Two long hypoid pinions drive a robot's wrist. This piece closes their gear case, holds both pinions endwise and seals them.

- Datum: the gear case's end face. The pinions leave it square, parallel and 40 mm apart.
- Each pinion has a 12 mm journal in a 12 × 16 × 10 mm needle bearing, and two 12 × 26 × 9 mm thrust bearings, one for each direction. One may lie inside the case.
- An M12 nut, 7.6 mm high, sets the preload and must be reached by a 17 mm socket.
- A 10 × 26 × 7 mm seal closes each pinion. Couplings begin 46 mm from the datum.
- A floor lies 16 mm below the pinions' plane, and a cover 18 mm above it.
- End force at peak: 5.8 kN on one pinion, 3.4 kN on the other.
- The pinions' place sets the tooth mesh.
- Oil bath; 500 a year.

Two stepped bores in exact places call for a block milled from 6061-T6, here 30 × 84 × 39 mm.

The heart of it is a 12 mm web against the gear case. A thrust bearing bears on each of its faces, one inside the case and one in the block, and the nut clamps the pair over the web. End play then depends on the web and not on the block's length. At 5.8 kN the washer presses on the aluminium with about 18 MPa.

The needle bearing sits in the web. The thrust bearings run in 27 mm rooms, free at the rim, so that the needles alone centre the pinion. A 26 mm seat at the outer end takes the seal, and the socket reaches the nut through it before the seal goes in.

Two 6 mm dowels, reamed H7 in one set-up, place the block. Four M5 screws hold it; if both pinions pull at peak, the two nearest the stronger one see about 2.6 kN each. The low room leaves only 1.5 mm of wall beside the thrust rooms, the thinnest place.

CAD program (CadQuery, mm):

```python
"""Pinion block."""

import cadquery as cq

SMALL_PRESS = 0.01
CLEARANCE = {3: 3.4, 4: 4.5, 5: 5.5, 6: 6.6, 8: 9, 10: 11, 16: 18}
HYPOIDS = {"J5": 21, "J6": -19}  # offsets
BLOCK_WEB = 12
BLOCK_L = 39
THRUST_W = 9

BLOCK_H = 30
BLOCK_MIDDLE = sum(HYPOIDS.values()) / 2

# Block with its screw and dowel holes
piece = (
    cq.Workplane("XY", origin=(0, BLOCK_MIDDLE, 0))
    .box(BLOCK_H, 84, BLOCK_L, centered=(True, True, False))
    .edges("|Z")
    .fillet(3)
    .faces(">Z")
    .workplane(origin=(0, BLOCK_MIDDLE, BLOCK_L))
    .rarray(18, 73, 2, 2)
    .hole(CLEARANCE[5])
    .pushPoints([(-9, 0), (9, 0)])
    .hole(6)
)

# Needle bearing seat, thrust bearing room and seal seat; a seat has a lead-in
needle_r = 16 / 2 - SMALL_PRESS
room_r = 27 / 2
seal_r = 26 / 2
room_top = BLOCK_WEB + THRUST_W + 1
bore_profile = [
    (0, -0.5),
    (needle_r, -0.5),
    (needle_r, BLOCK_WEB - 0.3),
    (needle_r + 0.3, BLOCK_WEB),
    (room_r, BLOCK_WEB),
    (room_r, room_top),
    (seal_r, room_top),
    (seal_r, BLOCK_L - 0.5),
    (seal_r + 0.5, BLOCK_L),
    (0, BLOCK_L),
]

for offset in HYPOIDS.values():
    bore = (
        cq.Workplane("XZ", origin=(0, offset, 0))
        .polyline(bore_profile)
        .close()
        .revolve(360, (0, 0), (0, 1))
    )
    piece = piece.cut(bore)

result = piece
```
